Background: a toothed belt drives an instrument's arm along a beam. This part holds the idler pulley at the beam's right end and lets a fitter tension the belt.

Datum: the upright's inner face is x 0, positive to the right; y 0 is the belt's centre line; z 0 is the beam's top.

- Idler axis at x −30.5, fixed by an M5 screw from above; its hub must stand at z 5.
- Two M4 threads in the beam at x −21.5, y ±23.5.
- An M3 jack screw comes through the upright at y 0, z 2.5 and pulls to the right.
- Adjustment: at least 3 mm either way.
- Belt strands pull up to 53 N each, 106 N on the idler.
- Free width on the beam: y ±35.
- 300 a year.

The idler's height sets the thickness: a plain 5 mm plate puts the hub at z 5. The M3 jack thread runs into the plate's right edge at mid-thickness, 12 mm deep, with 1 mm of metal above and below.

The plate is 43 × 60 mm and slides flat on the beam. Two slots, 4.5 wide with 7 mm between their end centres, run along the belt and give 3.5 mm each way. In mid position 4.5 mm remains to the upright, so the plate can use all its travel. The jack screw sets the tension, and the two M4 screws then clamp the plate and take the 106 N by friction.

The idler's M5 thread is cut straight into the plate, which saves a nut that could not fit against the beam. 6061 aluminium is milled in two set-ups, the edge hole is made in a jig, and tumbling breaks the edges.

CAD program (CadQuery, mm):

```python
"""X tensioner, in mid position. Here the upright's inner face is x 387.5 and the belt's centre line y 196; z 0 is the beam's top."""

import cadquery as cq


def grid(us, vs):
    return [(u, v) for u in us for v in vs]


def pair(middle, apart):
    return (middle - apart / 2, middle + apart / 2)


PITCH = {3: 0.5}
CLEAR = {4: 4.5}
BEAM_Y = 196
X_IDLER = 357
TENSIONER_X, TENSIONER_THICK, TENSIONER_SCREWS = (340, 383), 5, grid([366], pair(BEAM_Y, 47))


def tapped(point, m, depth):
    """Blind threads, with the tap drill two pitches deeper."""
    drill = round(m - PITCH[m], 1)
    bottom = depth + 2 * PITCH[m]
    return (
        cq.Workplane("XY", origin=point)
        .polyline([
            (0, 0),
            (0, m / 2),
            (-depth, m / 2),
            (-depth, drill / 2),
            (-bottom, drill / 2),
            (-bottom - 0.3 * drill, 0),
        ])
        .close()
        .revolve(360, (0, 0), (1, 0))
    )


plate = (
    cq.Workplane("XY", origin=(sum(TENSIONER_X) / 2, BEAM_Y, 0))
    .box(TENSIONER_X[1] - TENSIONER_X[0], 60, TENSIONER_THICK, centered=(True, True, False))
    .edges("|Z")
    .fillet(3)
)
slots = cq.Workplane("XY").pushPoints(TENSIONER_SCREWS).slot2D(7 + CLEAR[4], CLEAR[4]).extrude(TENSIONER_THICK)
idler = cq.Workplane("XY").center(X_IDLER, BEAM_Y).circle(5 / 2).extrude(TENSIONER_THICK)

result = (
    plate.cut(slots)
    .cut(idler)
    .cut(tapped((TENSIONER_X[1], BEAM_Y, TENSIONER_THICK / 2), 3, 12))
)
```
